The tug's front wheel turns on a fixed axle through a fork. Please design the axle, so that a mechanic can take the wheel out with ordinary spanners.

Everything is symmetric about the wheel's centre plane. The fork legs are 8 mm steel plates with their inner faces 46 mm from that plane, and each has a 20.3 mm hole. Between them sit two ball bearings with 20 mm bores and loose spacer tubes, which together fill the 92 mm exactly. The bearings' middles are 29 mm from the centre plane. The inner rings must be clamped and must not turn on the axle.

The wheel carries 1,100 N standing still; allow three times that for potholes. It runs through puddles and washing water. There is free space outside both legs. Sixty a year.

A through bolt with a ground-size shank does the whole job: it carries the bearings and squeezes legs, spacers and inner rings into one stack. I turn it from C45 and zinc-plate it.

In a pothole each side takes 1,650 N, 21 mm from the leg's middle to the bearing's. That is 35 N m on a 20 mm shank, or 44 MPa. The shank is 19.97 mm, so the bearings slide on by hand.

The head is 30 mm across and 6 mm thick, with two flats 24 mm apart for a spanner. The other end is threaded M16. The shank stops 2 mm short of the leg's outer face, so washer and nut press on the leg and never on the axle's shoulder. A 4 mm relief groove lets the thread run out cleanly. The thread ends 80 mm from the centre plane, long enough for a washer and a tall locking nut.

The model, in CadQuery:

```python
"""Front axle."""

import cadquery as cq

AXLE_FLATS = 24
FRONT_AXLE = (-60, [(30, -54), (19.97, 52), (16, 80)])
FRONT_AXLE_RELIEF = (13, 52, 56)
SIDES = (-1, 1)


def stepped(start, steps, edge=0.5):
    """(radius, z) along a turned surface, with a chamfer on each outer corner."""
    radius = steps[0][0] / 2
    points = [(radius - edge, start), (radius, start + edge)]
    for (d, z), (next_d, _) in zip(steps, steps[1:]):
        points += [(d / 2, z - edge), (d / 2 - edge, z), (next_d / 2, z)]
    d, z = steps[-1]
    return points + [(d / 2, z - edge), (d / 2 - edge, z)]


def ring(outer, inner, low, high):
    return (
        cq.Workplane("XY")
        .workplane(offset=low)
        .circle(outer / 2)
        .circle(inner / 2)
        .extrude(high - low)
    )


start, steps = FRONT_AXLE
half_section = [(0, start), *stepped(start, steps), (0, steps[-1][1])]

flats = (
    cq.Workplane("XY")
    .workplane(offset=start)
    .pushPoints([(0, side * (AXLE_FLATS / 2 + 5)) for side in SIDES])
    .rect(40, 10)
    .extrude(steps[0][1] - start)
)

result = (
    cq.Workplane("XZ")
    .polyline(half_section)
    .close()
    .revolve(360, (0, 0, 0), (0, 1, 0))
    .cut(ring(18, *FRONT_AXLE_RELIEF))
    .cut(flats)
)
```
